A gear motor drives a vehicle's wheel through a jaw coupling. This part holds the motor in line with the wheel's bearing housing and encloses the coupling.

Distances run from the gearhead's face toward the wheel.
- Gearhead: 40 mm pilot, four M5 threads, 10 mm deep, on a 52 mm circle.
- Bearing housing: face at 106 mm, 88 mm across, with a 62 mm register 6 mm long. Four M5 screws on a 78 mm circle come from its side and reach 12 mm in.
- Coupling: 35 mm across. Its rubber, centred at 37 mm, wears and must be visible.
- Between 72 and 92 mm a frame rail passes, at its nearest 42 mm from the axis.
- At full bump a rubber buffer meets the outside at 57 mm, 34 mm from the axis, with up to 860 N.
- The motor weighs 2.7 kg; peak torque 16 N m.
- 40 a year.

A tube with a wall at one end and a flange at the other does the whole job, and turning keeps both seats on one axis. I make it from 6061-T6 bar.

The gearhead is screwed on from inside, where a long key reaches the heads through the open end. M5 cap heads on a 52 mm circle need 60.5 mm, so the 62 mm bore clears them and also fits the housing's register. The end wall is 8 mm, which leaves 8 mm of a 16 mm screw in the gearhead.

Outside, the barrel is 68 mm: it clears the rail by 8 mm, and its surface lies just where the buffer meets it. The wall is then 3 mm. The buffer bends the barrel by 860 x 49 mm = 42 N m, about 4 MPa.

The 88 mm flange would hit the rail, so it starts at 94 mm, beyond it. Its 12 mm give the screws full thread. An 8 mm hole at 37 mm shows the coupling's rubber.

CAD program (CadQuery, mm):

```python
"""Motor mount."""

import math
import cadquery as cq

LEAD = 0.5  # lead-in chamfer
M5 = 5
M5_CLEAR = 5.5
CARRIER_Y = 397
LOCK_NUT_H = 9
PAST_NUT = 2
BEARING_W = 12
BEARING_PITCH = 40
FLANGE_D = 88
FLANGE_T = 8
FLANGE_PCD = 78
BEARING_FRONT = 13  # from the wheel side of the bearing housing's flange to the outer bearing's outer face
BEARING_SPAN = BEARING_PITCH + BEARING_W
SHOULDER_Y = CARRIER_Y + BEARING_FRONT
THREAD_END = BEARING_SPAN + LOCK_NUT_H + PAST_NUT
COUPLING_HUB = 20
COUPLING_GAP = 14
SHAFT_BACK = THREAD_END + COUPLING_HUB
GEAR_PILOT = 40
GEAR_PCD = 52
GEAR_SHAFT = 30
GEAR_Y = SHOULDER_Y - SHAFT_BACK - COUPLING_GAP - GEAR_SHAFT
MOUNT_D, MOUNT_BORE, MOUNT_WALL, MOUNT_FLANGE, SIGHT_HOLE = 68, 62, 8, 12, 8
MOUNT_L, SIGHT_AT = CARRIER_Y - FLANGE_T - GEAR_Y, GEAR_SHAFT + COUPLING_GAP / 2


def half_section(*points):
    """The (radius, z) outline of a round piece."""
    return cq.Workplane("XZ").polyline(points).close()


def stepped(*steps):
    """Outline of a shaft's end, from the tip inward. Each step is (diameter, z of its outer end, z of its inner end), and starts with a lead-in."""
    points = []
    for diameter, start, end in steps:
        points += [(diameter / 2 - LEAD, start), (diameter / 2, start + math.copysign(LEAD, end - start)), (diameter / 2, end)]
    return points


MOUNT_REAR = stepped((MOUNT_D, 0, MOUNT_L - MOUNT_FLANGE))
MOUNT_FRONT = stepped((FLANGE_D, MOUNT_L, MOUNT_L - MOUNT_FLANGE))
MOUNT_INSIDE = [(MOUNT_BORE / 2 + LEAD, MOUNT_L), (MOUNT_BORE / 2, MOUNT_L - LEAD), (MOUNT_BORE / 2, MOUNT_WALL), (GEAR_PILOT / 2, MOUNT_WALL), (GEAR_PILOT / 2, LEAD), (GEAR_PILOT / 2 + LEAD, 0)]

mount = (
    half_section(*MOUNT_REAR, *reversed(MOUNT_FRONT), *MOUNT_INSIDE)
    .revolve(360, (0, 0, 0), (0, 1, 0))
    .copyWorkplane(cq.Workplane("XY"))
    .polarArray(GEAR_PCD / 2, 45, 360, 4)
    .circle(M5_CLEAR / 2)
    .cutBlind(MOUNT_L)
    .copyWorkplane(cq.Workplane("XY"))
    .polarArray(FLANGE_PCD / 2, 45, 360, 4)
    .circle(M5 / 2)
    .cutBlind(MOUNT_L)
    .copyWorkplane(cq.Workplane("XZ", origin=(0, 0, SIGHT_AT)))
    .circle(SIGHT_HOLE / 2)
    .cutBlind(-MOUNT_D)  # shows the coupling's spider
)

result = mount
```
